- Four of these hold the side plates of a pasta machine together: two in its body, two in its cutter head.
- Between the plates, around each rod, is a spacer tube 150 mm long with a 6.4 mm bore.
- Plates: 1 mm thick, holes 6.2 mm. On two of the rods a further 2 mm bracket lies on the left plate, with a 6.6 mm hole.
- The rod must press this stack together with about 3.3 kN, and be tightened by hand tools from either end.
- Covers close both sides; their inner faces are 90 mm from the machine's middle.
- Dry indoor use. 400,000 a year, all alike.

The bores leave room for M6, so each end gets an M6 thread and a standard nut, 5.2 mm high. At 4 N m a nut pulls about 4 / (0.2 x 0.006) = 3.3 kN, or 166 MPa in the thread.

At 400,000 a year turning wastes time and steel. The rod is cut from 5.4 mm wire, close to the thread's pitch diameter, and rolling raises the thread to 6 mm. That is why the shank is thinner than its ends. C10C cold-heading steel is soft enough to roll; nickel keeps off rust.

One length serves all four places. At 170 mm the rod ends 85 mm from the middle: 1.8 mm past the nut on the bracket side, and 5 mm short of the covers. Each thread is 15 mm long and starts inside the spacer, so the nut never runs out of thread.

The part in FreeCAD (millimetres):

```python
"""Tie rod."""

import FreeCAD as App
import Part
from FreeCAD import Vector

ROD_D = 6
ROD_L = 170
ROD_THREAD_L = 15
ROD_WIRE = 5.4


def turned(*steps):
    """A stepped round piece along z from (diameter, from, to) steps."""
    pieces = [Part.makeCylinder(d / 2, end - start, Vector(0, 0, start)) for d, start, end in steps]
    return pieces[0].multiFuse(pieces[1:]).removeSplitter()


end = ROD_L / 2

result = turned(
    (ROD_WIRE, -end, end),
    (ROD_D, -end, ROD_THREAD_L - end),
    (ROD_D, end - ROD_THREAD_L, end),
)
Part.show(result)
```
